Four rotating brush halves scrub the pool under a cleaning robot. Each needs a rigid body for a soft, replaceable mat.

- Datum: the back of the gear frame, on the brush's axis; distances run inward.
- Drive: a hexagon spigot, 13.1 mm across flats at the datum and 12.6 at 21 mm, with a 6 mm axle in its inner end. End thrust runs against the frame.
- Mat: a slit tube from 5.5 to 125 mm whose relaxed bore grows from 41 to 43.6 mm; it should be stretched 0.5 mm on the radius. Three pairs of barbed tabs, each pair 6 wide and 15 mm long, sit at 25, 65 and 105 mm; their barbs stand 2.1 mm below the mat's bore, so they can grip a wall of up to 2.1 mm.
- Inner end: a plug, 40.25 mm across, is pressed in from 125 to 117 mm.
- Torque 1.3 N m, 2.6 N m when jammed; 90 rpm.
- It must flood and drain, since trapped air would lift the robot.
- 120,000 a year.

At 120,000 a year the core should fall from the mould finished. It is a PP tube, closed at the drive end and open at the other. The cone that the mat asks for, 42 mm growing to 44.6, also lets a long mould core draw out of the open end.

The wall is 2.2 mm, 0.1 more than the barbs can grip, and its curve beside the slots costs them almost 0.4 mm more. Before the mat is moulded, its barbs must move 0.5 mm further in, to 2.6 mm below its bore. Three slots, 6 x 16 mm, take the tab pairs with half a millimetre at each end, and one slide forms them all.

The hexagon socket runs 21.6 mm deep with the same draft as the spigot, so it bears along its length with about 0.25 mm of play. Three ribs tie its hub to the shell and pass on the jamming torque. The hub stands proud as a 22 mm thrust face, 0.4 mm from the frame, which keeps the rim from rubbing.

Three 7 mm holes in the closed end let water in and air out.

CAD program (CadQuery, mm):

```python
"""Brush core. The origin is the brief's datum; z runs outward, so the core lies at negative z."""

import math
import cadquery as cq

WALL = 2.5
DRAFT = 0.6
CORE_D, CORE_ENDS, CORE_WALL, HEX_AF, HEX_END = (42, 44.6), (-3.5, -125), 2.2, 13, -21
CORE_NOSE = -0.4
SLEEVE_SEAM = 2
MAT_TABS = (-25, -65, -105)
MAT_TAB_L = 15
MAT_TAB_T = 2
CORE_FLOOD = (14.9, 7)


def lean(height, angle=DRAFT):
    return abs(height) * math.tan(math.radians(angle))


def hexagon(af, z0, z1):
    return (
        cq.Workplane("XY", origin=(0, 0, z0))
        .polygon(6, 2 * af / math.sqrt(3))
        .workplane(offset=z1 - z0)
        .polygon(6, 2 * (af - 2 * lean(z1 - z0)) / math.sqrt(3))
        .loft(ruled=True)
    )


def core_radius(z):
    return (CORE_D[0] + (CORE_D[1] - CORE_D[0]) * (z - CORE_ENDS[0]) / (CORE_ENDS[1] - CORE_ENDS[0])) / 2


def tab_slots():
    """The slots in a brush core, on +y, for the tabs of its sleeve."""
    width, length = SLEEVE_SEAM + 2 * MAT_TAB_T, MAT_TAB_L + 1
    return (
        cq.Workplane("XZ", origin=(0, 12, 0))
        .pushPoints([(0, z) for z in MAT_TABS])
        .rect(width, length)
        .extrude(-CORE_D[1] / 2)
    )


outer, inner = CORE_ENDS
hub_r, nose_r = (HEX_AF + 7) / 2, (HEX_AF + 9) / 2
roof, hub_start, hub_end = outer - WALL, outer - 1, HEX_END - 1

# hub, with a thrust face toward the side frame
core = (
    cq.Workplane("XZ")
    .polyline([
        (0, CORE_NOSE),
        (nose_r - lean(CORE_NOSE - outer), CORE_NOSE),
        (nose_r, outer),
        (core_radius(outer), outer),
        (core_radius(inner), inner),
        (core_radius(inner) - CORE_WALL, inner),
        (core_radius(roof) - CORE_WALL, roof),
        (hub_r - lean(roof - hub_start), roof),
        (hub_r - lean(hub_end - hub_start), hub_end),
        (0, hub_end),
    ])
    .close()
    .revolve(360, (0, 0, 0), (0, 1, 0))
)

# ribs from the hub to the wall
rib_x0, rib_x1, rib_t = 8, CORE_D[0] / 2 - 1, 1.6
rib_h = hub_start - (HEX_END + 2)
rib = (
    cq.Workplane("XY", origin=((rib_x0 + rib_x1) / 2, 0, hub_start))
    .rect(rib_x1 - rib_x0, rib_t)
    .workplane(offset=-rib_h)
    .rect(rib_x1 - rib_x0 - 2 * lean(rib_h), rib_t - 2 * lean(rib_h))
    .loft(ruled=True)
)
for angle in (0, 120, 240):
    core = core.union(rib.rotate((0, 0, 0), (0, 0, 1), angle))

core = core.cut(hexagon(HEX_AF + 0.3, CORE_NOSE, hub_end)).cut(tab_slots())

# flood holes between the ribs
flood = (
    cq.Workplane("XY", origin=(0, 0, outer))
    .polarArray(CORE_FLOOD[0], 60, 360, 3)
    .circle(CORE_FLOOD[1] / 2)
    .extrude(-WALL)
)
result = core.cut(flood)
```
